Outer skin for either flank of a robot's equipment cabinet. A welded steel tube frame behind it carries the loads. Coordinates are (rearward from the drive axle, up from the floor), in mm.

- Floor line: chassis deck at 442 back to 645, then a ledge at 387 from 709 on. Between them the chassis skin slopes down, 8 mm outside this one. The cabinet ends at 1134.
- Roof sheet: upright at -102 up to 1000, sloping to (-34, 1068), level back to a bulkhead at 896. Behind that, a separate hood covers everything above 482. Its sides lap forward over this skin, just past the slanted edge of the panel below.
- Frame: sill from 442 to 482, header from 1046.5 to 1066.5.
- Between sill and header, a door starts at -33 and needs 4 mm at its front edge. A removable panel ends on a slant, from (654, 483.5) to (858, 1043.5), and needs 3 mm.
- A lamp at (1018, 413) and a sensor at (902, 413), each with a central lead and M3 screws 78 and 24 mm either side.

Rain and stone chips. 200 a year.

The frame carries the load, so this only has to close the flank and take weld and paint. 1.5 mm DC01 does that at low cost. It stays flat, so one laser-cut blank serves left and right.

The outline follows the roof sheet at the front, steps down at 646 to reach the ledge, and drops to 482 behind the bulkhead, where the hood takes over. That inner corner has a 10 mm radius.

One large opening serves door and panel. It runs from -37 to a slanted edge, 657 at the sill and 862.5 at the header, and its long edges lie on sill and header. The panel stops 3 mm below the header, so a plain 3 mm step back to 861 would leave only 1.8 mm at its upper corner; 862.5 leaves 3.2 mm. The strip left above is only 21.5 mm high, but it is welded to the header behind it.

Lamp and sensor are changed from outside, so their screws need fixed threads. Four 4.2 mm holes take clinch nuts, pressed in from whichever face becomes the inside. Two 16.5 mm holes pass the leads.

The part in CadQuery (millimetres):

```python
"""Cabinet side."""

import cadquery as cq

CLINCH = {3: (4.2, 6.3, 1.5), 4: (5.4, 7.9, 2), 5: (6.4, 8.7, 2), 6: (8.75, 11.05, 4)}  # self-clinching nuts: hole, diameter, height
RIVET_NUT = {5: (7, 10, 1, 12, 5.5, 5.6), 6: (9, 13, 1.5, 14, 6.5, 7.2)}  # blind rivet nuts: hole, head, its thickness, length under it, thread length, neck
RIVET_HEAD = RIVET_NUT[5][2]


def both(half):
    return (-half, half)


LEDGE = 387
DECK = 442
STEP_Y = (645, 709)
CAB_Y = (-102, 1134)
ROOF = 1068
SKIN = 1.5
BEVEL = 68
POST = 30
DOOR_Y = (-33, 398)
DOOR_GAP = 3
PANEL_Y = DOOR_Y[1] + DOOR_GAP
POST_Y = (PANEL_Y + SKIN + RIVET_HEAD + POST / 2, 880, CAB_Y[1] - SKIN - POST / 2)
SILL = DECK + 40
HEADER = ROOF - SKIN - 20
BULKHEAD_Y = POST_Y[1] + POST / 2 + RIVET_HEAD
DOOR_PLAY = 1
PANEL_END = (654, 858)  # the slanted edge, under the hood
LEAD_WAY_D = 16.5
LAMP_AT = (1018, 413)
LAMP_L = 168
RADAR_AT = (902, 413)
RADAR_L = 60
LAMP_SCREWS = [(y + u, z) for (y, z), length in ((LAMP_AT, LAMP_L), (RADAR_AT, RADAR_L)) for u in both(length / 2 - 6)]

(front, rear), jamb = CAB_Y, DOOR_Y[0] - DOOR_GAP - DOOR_PLAY

side = (
    cq.Workplane("YZ")
    .polyline([(front, DECK), (STEP_Y[0] + 1, DECK), (STEP_Y[0] + 1, LEDGE + 0.5), (rear, LEDGE + 0.5), (rear, SILL), (BULKHEAD_Y, SILL),
               (BULKHEAD_Y, ROOF), (front + BEVEL, ROOF), (front, ROOF - BEVEL)])
    .close()
    .extrude(SKIN / 2, both=True)
    .edges(cq.selectors.NearestToPointSelector((0, BULKHEAD_Y, SILL)))
    .fillet(10)
)

opening = (
    cq.Workplane("YZ")
    .polyline([(jamb, SILL), (PANEL_END[0] + DOOR_GAP, SILL), (PANEL_END[1] + DOOR_GAP + 1.5, HEADER), (jamb, HEADER)])  # 1.5 more at the top, as the panel stops short of the header
    .close()
    .extrude(SKIN, both=True)
)
screw_holes = cq.Workplane("YZ").pushPoints(LAMP_SCREWS).circle(CLINCH[3][0] / 2).extrude(SKIN, both=True)
lead_ways = cq.Workplane("YZ").pushPoints([LAMP_AT, RADAR_AT]).circle(LEAD_WAY_D / 2).extrude(SKIN, both=True)

result = side.cut(opening).cut(screw_holes).cut(lead_ways)
```
